- Clamps a proximity switch in the side of a gripper's round body, at any height the fitter chooses.
- Datum: the switch's upright axis. The barrel is 8 mm across and stands in an 8.1 mm bore.
- The body's outside has a radius of 150 mm, and its surface lies 11 mm outward of that axis.
- A window 12 mm wide lays the barrel open from outside.
- Two M4 threads enter the body horizontally, 14 mm to each side of the axis.
- The head of the body overhangs, 12.5 mm above the threads and 33.5 mm outward of the axis; the holder stays under it.
- The thin barrel must not be crushed or marked. Robot vibration, coolant, repeated refitting.
- Two per gripper, 300 a year.

The bore already supports the switch from behind, so one push from outside is enough to clamp it. The holder is a saddle, milled from 6061-T6 bar and anodised. Aluminium is kinder to the barrel than the point of a set screw.

A nose 11.8 mm wide reaches through the 12 mm window and ends in a round seat of 8.1 mm, which spreads the force. The seat lies 0.6 mm too far in on purpose: it meets the barrel while the bar is still about 0.5 mm off the body, so the screws always clamp the switch first. That gap has to stay open, so the barrel takes the screws' whole pull, and nothing in the part limits it. At the 3 N·m usual for an M4, the two would press with some 7.5 kN and crush it. Tighten them by turns to 0.3 N·m only, or to the switch maker's limit if that is lower, and secure them with medium-strength threadlocker. At 0.3 N·m they press with about 750 N, which is ample to hold the switch.

The bar's back follows the body's 150 mm radius, with round reliefs beside the nose for the cutter. It is 38 mm wide, to take both screws, and 12 mm high. Its front lies 22 mm from the axis, well under the overhang. Counterbores 4.4 mm deep sink the M4 heads.

CAD program (build123d, mm):

```python
"""Sensor holder."""

from build123d import *

BARREL_D = 300
GROOVE_R = 139
SENSOR_BORE_D = 8.1  # for the barrel of an M8 proximity switch
SADDLE_W = 12
HOLDER_END, HOLDER_W, HOLDER_H, HOLDER_R = 22, 38, 12, 2
HOLDER_BACK = BARREL_D / 2 - GROOVE_R
NOSE_W, NOSE_X, NOSE_RELIEF_D = SADDLE_W - 0.2, 0.8, 4.4
SADDLE_BITE = 0.6  # the seat meets the barrel before the holder meets the body
HOLDER_SCREW_Y = 14
HOLDER_HOLE_D, HOLDER_SINK_D, HOLDER_SINK_DEPTH = 4.5, 8, 4.4  # for ISO 4762 M4
FROM_X = Rot(0, 90, 0)


def holder_outline():
    """A bar shaped to the gripper's round body, with a nose that reaches through the window and ends in the switch's seat."""
    with BuildSketch() as outline:
        RectangleRounded(HOLDER_END, HOLDER_W, HOLDER_R, align=(Align.MIN, Align.CENTER))
        with Locations((-GROOVE_R, 0)):
            Circle(BARREL_D / 2, mode=Mode.SUBTRACT)
        with Locations(*[(HOLDER_BACK / 2, side * (NOSE_W + NOSE_RELIEF_D) / 2) for side in (1, -1)]):
            SlotCenterToCenter(HOLDER_BACK, NOSE_RELIEF_D, mode=Mode.SUBTRACT)
        with Locations((NOSE_X, 0)):
            Rectangle(HOLDER_BACK, NOSE_W, align=(Align.MIN, Align.CENTER))
        with Locations((-SADDLE_BITE, 0)):
            Circle(SENSOR_BORE_D / 2, mode=Mode.SUBTRACT)
    return outline.sketch


with BuildPart() as holder:
    extrude(holder_outline(), amount=-HOLDER_H)
    with Locations(*[Pos(HOLDER_END, side * HOLDER_SCREW_Y, -HOLDER_H / 2) * FROM_X for side in (1, -1)]):
        CounterBoreHole(HOLDER_HOLE_D / 2, HOLDER_SINK_D / 2, HOLDER_SINK_DEPTH)

result = holder.part
```
